- Floor between a delivery robot's electronics bay and the tower of two cargo boxes above. It must keep spills off the electronics.
- Datum: centre line x = 0, drive axle y = 0 (rearwards positive), millimetres.
- Stands on six M5-tapped posts at (±200, −90), (±200, 150), (±75, −205).
- Carries four uprights, each with two M5 threads, at x ±225, y −60 ± 14 and 170 ± 14. Spacing across varies ±1 mm.
- Tower and goods weigh about 400 N.
- Boards below, within x ±85, y −13 to 154, need hand access; a computer within x ±73, y −159 to −49 lifts out.
- Two 70 mm wide cameras at the front, each held by two M3 screws 45 apart: one level at (−45, −236), one with its middle at (40, −250) looking 45 degrees up. The level one's cable goes down through a grommet in a 20 mm hole at (−45, −190).
- M4 cover screws come from below at (±138, −236) and (±180, −213); M5 cover posts at (±92, −138); M3 sensor mounts at (±118, −233), (±103, −239).
- Side covers stand at x ±233.8.
- 300 a year.

One flat floor with many holes and two bends suits laser-cut 3 mm aluminium sheet. Four of the posts stand close to the uprights, so little of the tower's weight bends the plate: 100 N at 39 mm over a strip 60 mm wide is about 42 MPa.

The upright holes are slots, 7.5 × 5.5 mm, so the boxes set the spacing and the deck follows. Two openings with 8 mm corners give access to the boards and let the computer out; holes around them take seven clinched standoffs for lids. The rear edge turns up 15 mm above the floor and sends water off at the sides instead of over the electrical tail. The front needs a barrier too: without one, nose down on a ramp, water runs to the cameras, into the cable hole and through the 78 mm wide opening round the camera's tab. A self-adhesive closed-cell foam strip, 6 mm wide and 10 mm high, therefore crosses the full width at y −174, bent forward round the lid's 12 mm wide ear at (0, −175), which reaches y −181, and sends this water off at the sides as well. It is laid in three lengths, because the cover posts at x ±92 slide in over the deck from the front: the middle one, to x ±84, beforehand; the outer two, butted against it, once the posts are in and while the corners of the nose are still open. Whoever slides the posts out again for a repair renews the outer two. The program draws the three lengths in place as bodies of their own; its result is the sheet alone, which is cut and bent without them.

The tilted camera needs no bracket of its own. A tab 70 mm wide is cut free at the front edge and bent down 45 degrees, with a slot for the camera's plug. The cover screws get clinch nuts, since nobody can hold a nut there.

The model, in build123d:

```python
"""Deck."""

import math
from build123d import *

PLATE = 3.04  # chassis, deck, shelves, roofs, brackets
PLATE_BEND = 4
SKIN = 2.7  # formed covers, from 3 mm sheet; the deeper tail cover from 3.5
M3_CLEAR = 3.4
M5_CLEAR = 5.5
M3_CLINCH = 4.2
M4_CLINCH = 5.4
SIDE_X = 236.5
PANEL_LUGS, CORNER_LUGS = [(118, -241), (138, -236)], [(195, -202), (180, -213)]  # screws under the chassis, then under the deck
CHASSIS_Z = 96  # the castors' height
CHASSIS_TOP = CHASSIS_Z + PLATE
POST_L = 80
DECK_Z = CHASSIS_TOP + POST_L
DECK_POSTS = [(200, -90), (200, 150), (75, -205)]  # the first two stand by the uprights
SHOULDER_POST = (92, -138)
HATCHES = {"board": ((-90, 90), (-20, 160)), "computer": ((-78, 78), (-163, -45))}  # in the deck, each under a sealed lid
HATCH_SCREWS = {"board": [(x, y) for x in (-102, 102) for y in (15, 125)], "computer": [(0, -175), (-90, -70), (90, -70)]}
HATCH_R = 8
DAM_Y, DAM_H = 202, 18  # the deck's upturned back edge sends spills off its sides
STRIP_W, STRIP_H = 6, 10  # self-adhesive foam, which does the same in front
STRIPS = [[(-84, -174), (-19, -174), (-8, -185), (8, -185), (19, -174), (84, -174)],  # middle lines; this one passes the lid's ear 1 clear
          [(84, -174), (216.5, -174)], [(-216.5, -174), (-84, -174)]]  # laid once the cover posts are in
WALL_GAP = 15
FRAME_X = SIDE_X - SKIN - WALL_GAP
UPRIGHT_T = 12.7
UPRIGHT_PORTS = 28
UPRIGHT_X = FRAME_X + UPRIGHT_T / 2
UPRIGHT_YS = (-60, 170)
UPRIGHT_PLAY = 1  # each way in the deck's slots: the compartments set the width
CAMERA, CAMERA_AT, CAMERA_HOLES = (70, 20, 19), (-45, -236), 45
TILTED_AT, CAMERA_TILT, CAMERA_TAB = (40, -229), 45, 27  # the second looks up from a tab of the deck, at what overhangs
CLIFF_AT = (105, -222)
CLIFF_SPLAY = 20
CLIFF_REACH = 15
LEAD_D = 20
X, Y, Z = Vector(1, 0, 0), Vector(0, 1, 0), Vector(0, 0, 1)
CUT = Mode.SUBTRACT
FAR = 1200
ALL = (-FAR, FAR)


def about(half, middle=0):
    return middle - half, middle + half


def pair(*points):
    """Each point on the right, then on the left."""
    return [(side * x, *rest) for side in (1, -1) for x, *rest in points]


def whole(half):
    """The corners of a symmetric outline, from its right half."""
    return [*half, *[(-x, y, r) for x, y, r in reversed(half) if x]]


def outline(corners, inset=0):
    """A face through corners (u, v, radius)."""
    with BuildSketch() as sketch:
        with BuildLine():
            Polyline([c[:2] for c in corners], close=True)
        make_face()
        for u, v, radius in corners:
            if radius:
                fillet(sketch.vertices().sort_by_distance((u, v, 0))[0], radius)
        if inset:
            offset(amount=-inset, kind=Kind.INTERSECTION)
    return sketch.face()


def pad(u, v, radius, inset=0):
    return outline([(u[0], v[0], radius), (u[1], v[0], radius), (u[1], v[1], radius), (u[0], v[1], radius)], inset)


def slot(at, length, width, turn=0):
    with BuildSketch() as sketch:
        with Locations(at):
            SlotOverall(length, width, rotation=turn)
    return sketch.face()


def prism(face, axis, span, mode=Mode.ADD, taper=0):
    """Extrudes a face drawn in (y, z), (x, z) or (x, y) along "x", "y" or "z"."""
    plane, way = {"x": (Plane.YZ, X), "y": (Plane.XZ, Y), "z": (Plane.XY, Z)}[axis]
    placed, way = Pos(way * span[0]) * (plane * face), way * math.copysign(1, span[1] - span[0])
    extrude(placed if placed.normal_at().dot(way) > 0 else -placed, abs(span[1] - span[0]), taper=taper, mode=mode)


def rod(d, span, at=((0, 0),), axis="z", mode=Mode.ADD):
    """Cylinders along an axis, at points in the other two coordinates."""
    mid = sum(span) / 2
    places = {"x": lambda u, v: Pos(mid, u, v) * Rot(0, 90, 0), "y": lambda u, v: Pos(u, mid, v) * Rot(90, 0, 0), "z": lambda u, v: Pos(u, v, mid)}
    with Locations(*[places[axis](u, v) for u, v in at]):
        Cylinder(d / 2, abs(span[1] - span[0]), mode=mode)


def holes(d, at=((0, 0),), span=ALL, axis="z"):
    rod(d, span, at, axis, CUT)


def folded(line, t, radius):
    """The section of a bent sheet, from its middle line."""
    points = [Vector(p) for p in line]
    ways = [(b - a).normalized() for a, b in zip(points, points[1:])]
    sides = {1: [], -1: []}
    for k, p in enumerate(points):
        near = ways[max(k - 1, 0):k + 1]
        turn = round(near[0].cross(near[-1]).Z)
        mitre = Z.cross(near[0] + near[-1]) / (1 + near[0].dot(near[-1]))
        for side, corners in sides.items():
            q = p + mitre * (side * t / 2)
            corners.append((q.X, q.Y, abs(turn) * (radius if turn == side else radius + t)))
    return outline(sides[1] + sides[-1][::-1])


def along_x(at, pitch):
    return [(at[0] - pitch / 2, at[1]), (at[0] + pitch / 2, at[1])]


def along_y(at, pitch):
    return [(at[0], at[1] - pitch / 2), (at[0], at[1] + pitch / 2)]


CLIFF_MOUNTS = [Pos(x, y, DECK_Z) * Rot(0, 0, math.copysign(CLIFF_SPLAY, x)) for x, y in pair(CLIFF_AT)]
MOUNT_HOLES = along_x((0, -CLIFF_REACH), 16)
MOUNT_SCREWS = [tuple((mount * Pos(at)).position)[:2] for mount in CLIFF_MOUNTS for at in MOUNT_HOLES]
CAMERA_SCREWS, CAMERA_BACK = along_x(CAMERA_AT, CAMERA_HOLES), along_x((0, CAMERA[2] / 2), CAMERA_HOLES)
TILTED = Pos(*TILTED_AT, PLATE / 2) * Rot(-CAMERA_TILT, 0, 0) * Pos(0, -(PLATE + CAMERA[1]) / 2, -CAMERA_TAB)  # on the deck
LID_SCREWS = HATCH_SCREWS["board"] + HATCH_SCREWS["computer"]
UPRIGHT_FEET = pair(*[p for y in UPRIGHT_YS for p in along_y((UPRIGHT_X, y), UPRIGHT_PORTS)])
DECK_LEADS = [(CAMERA_AT[0], -190)]
CHASSIS_LUGS, DECK_LUGS = (pair(*row) for row in zip(PANEL_LUGS, CORNER_LUGS))
BOW = [(70, -264, 300), (150, -246, 40), (216, -198, 8), (216, -180, 8)]  # front of chassis and deck

side, mid, tilt, (x, y) = 232.5, PLATE / 2, math.radians(CAMERA_TILT), TILTED_AT
tab = [(y + 10, mid), (y, mid), (y - CAMERA_TAB * math.sin(tilt), mid - CAMERA_TAB * math.cos(tilt))]
with BuildPart() as plate:
    prism(outline(whole([*BOW, (side, -110, 20), (side, DAM_Y - 10, 0)])), "z", (0, PLATE))
    prism(folded([(DAM_Y - 20, mid), (DAM_Y, mid), (DAM_Y, DAM_H)], PLATE, PLATE_BEND), "x", about(side))
    prism(pad(about(CAMERA[0] / 2 + 4, x), (-300, y + 5), 1.5), "z", ALL, CUT)
    prism(folded(tab, PLATE, PLATE_BEND), "x", about(CAMERA[0] / 2, x))
    with BuildSketch(Plane(TILTED * Plane.XZ.location)):
        with Locations(*CAMERA_BACK):
            Circle(M3_CLEAR / 2)
        SlotOverall(CAMERA[2] + 10, 10, rotation=90)  # for the camera's plug
    extrude(amount=-CAMERA[1], mode=CUT)
    for hatch in HATCHES.values():  # fuses, plugs and the computer are reached through these
        prism(pad(*hatch, HATCH_R), "z", ALL, CUT)
    holes(M3_CLINCH, LID_SCREWS)
    for at in UPRIGHT_FEET:
        prism(slot(at, M5_CLEAR + 2 * UPRIGHT_PLAY, M5_CLEAR), "z", ALL, CUT)
    holes(M5_CLEAR, pair(*DECK_POSTS, SHOULDER_POST))
    holes(M3_CLEAR, CAMERA_SCREWS + MOUNT_SCREWS)
    holes(M4_CLINCH, DECK_LUGS)
    holes(LEAD_D, DECK_LEADS)

foam = []
for line in STRIPS:  # each a body of its own, stuck on the floor
    with BuildPart() as strip:
        prism(folded(line, STRIP_W, HATCH_R), "z", (PLATE, PLATE + STRIP_H))
    foam.append(strip.part)

result = plate.part  # the sheet alone; the foam is stuck on at assembly
```
